At the low end of a roller table that slopes at 10°, cartons of up to 15 kg must come to rest in a repeatable place for a robot to pick. The stop is screwed to the ends of two side plates, each 12 mm thick, whose middles are 348 mm apart; each has M5 threads at 8 and 24 mm above the table's base plate, and the line of the rollers' tops meets the stop 38 mm above it. Against the outside of one side plate lie an 8 mm liner and a 12 mm sliding cheek; with the cheek pushed in, the stop covers their ends too, which stay 1 mm clear of it. A carton arrives after running up to 285 mm, with about 8 J, and the gripper comes from above; 40 a year.

8 J isn't much, but the carton stops short. If its front gives by 5 mm, the mean force is 8 / 0.005 = 1600 N. Spread over the 348 mm span, that is 70 N·m. A plate 8 mm thick and 78 mm high has 832 mm³, so it sees 84 MPa, which 6061-T6 bears easily.

The height comes from the rollers: the plate stands 40 mm above their line, enough to catch the carton's front and low enough for the gripper to stay clear. On the slope the carton leans 10° forward, so it meets the plate's top edge, and its own lower edge stops 7 mm short. The plate is 380 mm long and covers both side plates, and the liner and sliding cheek beside one of them.

The carton pushes the plate away from its seats, so the screws pull. With the force at the top edge, 78 mm up, each upper M5 takes about 2.3 kN; one of class 8.8 has a proof load of 8 kN. The part is laser-cut with four 5.5 mm holes and 3 mm corners. It needs no bend.

CAD program (CadQuery, mm):

```python
"""End stop, drawn lying flat: x runs across the table, and y is the height over the floor, with the top of the table's base plate at y = 614.
z = 0 is the face that lies on the side plates and meets the cartons."""

import cadquery as cq

CLEAR = {3: 3.4, 4: 4.5, 5: 5.5, 6: 6.6, 8: 9, 10: 11}
LOW_Z = 575
TABLE_T = 12
SPACER_H = 27
TABLE_Z = LOW_Z + SPACER_H + TABLE_T
CHEEK_T, NEAR_CHEEK_Y, LINER_T, GRATE_W = 12, -76, 8, 336
SUPPORT_Y = NEAR_CHEEK_Y + CHEEK_T + LINER_T
FAR_CHEEK_Y = SUPPORT_Y + CHEEK_T + GRATE_W
TABLE_END_X = -404
CHEEK_SLOPE = [(-714, 749), (TABLE_END_X, 686)]
END_STOP_Z = (622, 638)
END_STOP_T = 8

END_STOP_SCREWS = [(y + CHEEK_T / 2, z) for y in (SUPPORT_Y, FAR_CHEEK_Y) for z in END_STOP_Z]
width = FAR_CHEEK_Y + CHEEK_T - NEAR_CHEEK_Y
height = CHEEK_SLOPE[1][1] + 6 - TABLE_Z
radius = 3

result = (
    cq.Workplane("XY", origin=(NEAR_CHEEK_Y, TABLE_Z, 0))
    .box(width, height, END_STOP_T, centered=False)
    .edges("|Z")
    .fillet(radius)
    .faces(">Z")
    .workplane(origin=(0, 0, 0))
    .pushPoints(END_STOP_SCREWS)
    .hole(CLEAR[5])
)
```
